In a robot's elbow, a hollow spindle turns the forearm by ±180° at up to 400°/s. Eleven hoses and cables pass through its middle. We need the rear part of this spindle, which keeps the gear grease away from the lines and gives the rear lip seal something to run on.

Datum: the elbow's rear face, x forward. The seal, for a 55 mm shaft, sits from x = 1 to 9. Behind it the housing's bore is 58 mm up to x = 20, and further on the ring gear's bore is 66. Between x = 61 and 83 the drive pinion comes within 32 mm of the axis. The forearm's aluminium flange has a 55 mm bore from x = 142 to a shoulder at x = 167, where its passage narrows to 45 mm. The lines must meet no step there.

No drive torque passes, only the seal's drag. 200 a year.

The seal and the flange both ask for 55 mm outside, and the lines for 45 mm inside, so the piece is a plain sleeve with a 5 mm wall. I turn it to 54.96 mm, which slides into the flange's bore with 0.04 mm of play for retaining compound. Twenty-five millimetres of bonded length is ample for a seal's drag.

It runs from the shoulder at x = 167 back to x = -2, so it is 169 mm long and ends just outside the elbow. The lines then leave over its own chamfered edge, not over the housing. In the 58 mm bore it keeps 1.5 mm of air all round.

The lip rubs at π x 55 x 400 / 360 = 190 mm/s, with dust from outside. Aluminium would need a hard coat for that. C45 steel needs no coat, but untreated it has only about 200 HB, so the dust would wear a groove under the lip, and the fine spiral that turning leaves would carry grease out or dust in. So the band from x = 4 to 12 is induction-hardened to 55 HRC and then plunge-ground to Ra 0.2 to 0.8 µm, at the same 54.96 mm.

Thick-walled tube is the stock, so little is cut away. The front end has 0.5 mm chamfers and the rear end 1 mm inside, where the lines pass. Outside, 1 mm is too little for the seal: the tube goes in from the front, against the lip, and its end would measure 52.96 mm where a 55 mm seal wants about 51, so the lip could fold or be cut. The rear end therefore has a lead-in of 20° outside, 2 mm deep and 5.5 mm long. It starts at 50.96 mm and ends at x = 3.5, short of the lip. The steel is left bare.

The part in CadQuery (millimetres):

```python
"""J4 tube. Its axis is z, which points forward; the elbow's rear face (x = 0 in the brief) is at z = 140."""

import cadquery as cq

LEAD_IN = 0.5
PLAY = 0.04

BARREL_X = (140, 318)
J4_REAR_SEAL = (55, 72, 8)
J4_BORE = 45
J4_TUBE_END = 307
SEAL_RAMP, SEAL_RAMP_RISE = 5.5, 2  # the lead-in of 20 degrees that the rear seal's lip slides over
# Under the lip, from z = 144 to 152, the tube is induction-hardened to 55 HRC and plunge-ground to Ra 0.2 to 0.8
bore_radius = J4_BORE / 2
outer_radius = (J4_REAR_SEAL[0] - PLAY) / 2
rear = BARREL_X[0] - 2

result = (
    cq.Workplane("XZ")
    .polyline([
        (bore_radius, rear),
        (outer_radius - SEAL_RAMP_RISE, rear),
        (outer_radius, rear + SEAL_RAMP),
        (outer_radius, J4_TUBE_END),
        (bore_radius, J4_TUBE_END),
    ])
    .close()
    .revolve(360, (0, 0, 0), (0, 1, 0))
    .faces(">Z").edges().chamfer(LEAD_IN)
    .faces("<Z").edges(cq.selectors.RadiusNthSelector(0)).chamfer(1)
)
```
